This panel roofs the electrics bay of a firefighting robot and comes off with the rear shell. Datum: x from the centreline, y forward from the shell's rear, z from the floor, in mm.

- Rests on four posts at z 678, tapped M8 at x ±305, y 235 and 460.
- Side panels join at x ±370, z 678, from y 204 to 565. Corner panels join through (±366, 122, 616) to (±316, 2, 616), where the rear panel's top edge lies.
- Carries an M16 antenna (352, 224), M14 spray heads (±300, 535) and a grommet for a 25 hole (-164, 545).
- Carries at the rear a 22 stop button with a 26 high head (280, 60), a 19 power button (232, 42) and a 58 × 28 display (228, 88).
- A tower with a 4.5 kg camera stands over x -306 to -102, y 0 to 208; hands must reach into it from below.
- Radiant heat and water spray. 120 a year.

The joints put the rear edge 62 mm lower than the main surface. I make both levels and the ramp between them from one 2 mm S235 sheet, laser cut and folded twice across its width. Three separate plates would need two long welds that must keep water out.

The ramp rises at about 37 degrees. The controls go on the low step, where the stop button's 26 mm head stays 36 mm below the deck's top.

Holes for the post screws are 9 mm, which leaves 0.5 mm each way. Posts welded 610 mm apart scatter by more than that, so their M8 holes must be drilled and tapped after welding, in a jig. The spray heads get 14.4 mm and the antenna 16.4 mm. Under the tower a 160 × 90 mm hand hole with 12 mm corners gives access to the camera's screws and cable. The sheet is powder coated after it is welded to its neighbours, so the seams are covered too.

The part in CadQuery (millimetres):

```python
"""Rear deck."""

import math
import cadquery as cq

CLEAR = {3: 3.4, 4: 4.5, 5: 5.5, 6: 6.6, 8: 9, 10: 11, 12: 13.5, 16: 17.5}
SKIN = 2
SHELL_X, DECK_X, TAIL_X = 433, 370, 369
DECK_Z = 678
CREASE_Z = 595
STEP_Z = 616
SEAM_Y = 565
TAIL_CHAMFER_Y, TAIL_SHOULDER_Y, TAIL_EDGE_X = 55, 193, 316
TAIL_SIDE_Z, TAIL_CORNER_Z = 482, 514
SHELL_SCREW_X = 305
REAR_SCREW_Y = (235, 460)
SPRAY_REAR = (300, 535)
ANTENNA, METER, STOP_BUTTON, POWER_BUTTON = (352, 224), (228, 88), (280, 60), (232, 42)
GROMMETS = {"spare": (-164, 545)}
GLAND_D = 25
DOME = (-178, 82)


def flip(point):
    return -point[0], *point[1:]


def across(*points):
    """A facet that is the same on both sides, from its corners on the right."""
    return [*points, *map(flip, reversed(points))]


def on_plane(a, b, c, **known):
    """The point on the plane through a, b and c that has the two coordinates given."""
    n = (cq.Vector(*b) - cq.Vector(*a)).cross(cq.Vector(*c) - cq.Vector(*a))
    p = [known.get(k, v) for k, v in zip("xyz", a)]
    free = next(i for i, k in enumerate("xyz") if k not in known)
    p[free] -= n.dot(cq.Vector(*p) - cq.Vector(*a)) / n.toTuple()[free]
    return tuple(p)


TAIL_KNEE = (SHELL_X, TAIL_CHAMFER_Y, TAIL_SIDE_Z)
TAIL_SHOULDER = (SHELL_X, TAIL_SHOULDER_Y, CREASE_Z)
PANEL_KNEE = (TAIL_X, SKIN, TAIL_CORNER_Z)
PANEL_TOP = (TAIL_EDGE_X, SKIN, STEP_Z)
RAMP_TOP = on_plane(TAIL_SHOULDER, TAIL_KNEE, PANEL_KNEE, x=DECK_X, z=DECK_Z)
RAMP_FOOT = on_plane(TAIL_SHOULDER, TAIL_KNEE, PANEL_KNEE, x=DECK_X - 4, z=STEP_Z)
SPRAY_D = 14
ANTENNA_D = 16
METER_WINDOW = (58, 28)
BEND_R = SKIN  # inside radius

# slope of the ramp, and how far each bend reaches into the flats beside it
run, rise = RAMP_TOP[1] - RAMP_FOOT[1], DECK_Z - STEP_Z
slope, length = math.atan2(rise, run), math.hypot(run, rise)
top_setback = BEND_R * math.tan(slope / 2)
foot_setback = (BEND_R + SKIN) * math.tan(slope / 2)

# the bends run as far as both their facets do
top_x = RAMP_TOP[0] - top_setback * (RAMP_TOP[0] - RAMP_FOOT[0]) / length
foot_x = RAMP_FOOT[0] - foot_setback * (RAMP_FOOT[0] - PANEL_TOP[0]) / (RAMP_FOOT[1] - PANEL_TOP[1])
top_y = RAMP_TOP[1] + top_setback
foot_y = RAMP_FOOT[1] - foot_setback

deck_plane = cq.Workplane("XY", origin=(0, 0, DECK_Z))
step_plane = cq.Workplane("XY", origin=(0, 0, STEP_Z))
ramp_plane = cq.Workplane(
    cq.Plane(
        origin=(0, RAMP_FOOT[1], STEP_Z),
        xDir=(1, 0, 0),
        normal=(0, -math.sin(slope), math.cos(slope)),
    )
)

deck = deck_plane.polyline(across((top_x, top_y), (DECK_X, SEAM_Y))).close().extrude(SKIN)
ramp = ramp_plane.polyline(across((foot_x, foot_setback), (top_x, length - top_setback))).close().extrude(SKIN)
panel = step_plane.polyline(across(PANEL_TOP[:2], (foot_x, foot_y))).close().extrude(SKIN)

top_bend = (
    cq.Workplane("XZ", origin=(0, top_y, DECK_Z))
    .moveTo(0, SKIN / 2)
    .rect(2 * top_x, SKIN)
    .revolve(math.degrees(slope), (0, -BEND_R, 0), (1, -BEND_R, 0))
)
foot_bend = (
    cq.Workplane("XZ", origin=(0, foot_y, STEP_Z))
    .moveTo(0, SKIN / 2)
    .rect(2 * foot_x, SKIN)
    .revolve(math.degrees(slope), (0, SKIN + BEND_R, 0), (1, SKIN + BEND_R, 0))
)

part = deck.union(top_bend).union(ramp).union(foot_bend).union(panel)

# holes in the deck
screws = [(s * SHELL_SCREW_X, y) for s in (-1, 1) for y in REAR_SCREW_Y]
part = (
    part.cut(deck_plane.pushPoints([GROMMETS["spare"]]).circle(GLAND_D / 2).extrude(SKIN))
    .cut(deck_plane.pushPoints(screws).circle(CLEAR[8] / 2).extrude(SKIN))
    .cut(deck_plane.pushPoints([SPRAY_REAR, flip(SPRAY_REAR)]).circle(SPRAY_D / 2 + 0.2).extrude(SKIN))
    .cut(deck_plane.pushPoints([ANTENNA]).circle(ANTENNA_D / 2 + 0.2).extrude(SKIN))
)

# holes in the step
hand_hole = (  # hand hole into the tower
    step_plane.center(DOME[0] - 15, 62).rect(160, 90).extrude(SKIN).edges("|Z").fillet(12)
)
meter_window = step_plane.center(*METER).rect(*METER_WINDOW).extrude(SKIN).edges("|Z").fillet(1)
part = (
    part.cut(hand_hole)
    .cut(meter_window)
    .cut(step_plane.pushPoints([STOP_BUTTON]).circle(22.3 / 2).extrude(SKIN))
    .cut(step_plane.pushPoints([POWER_BUTTON]).circle(19.2 / 2).extrude(SKIN))
)

result = part
```
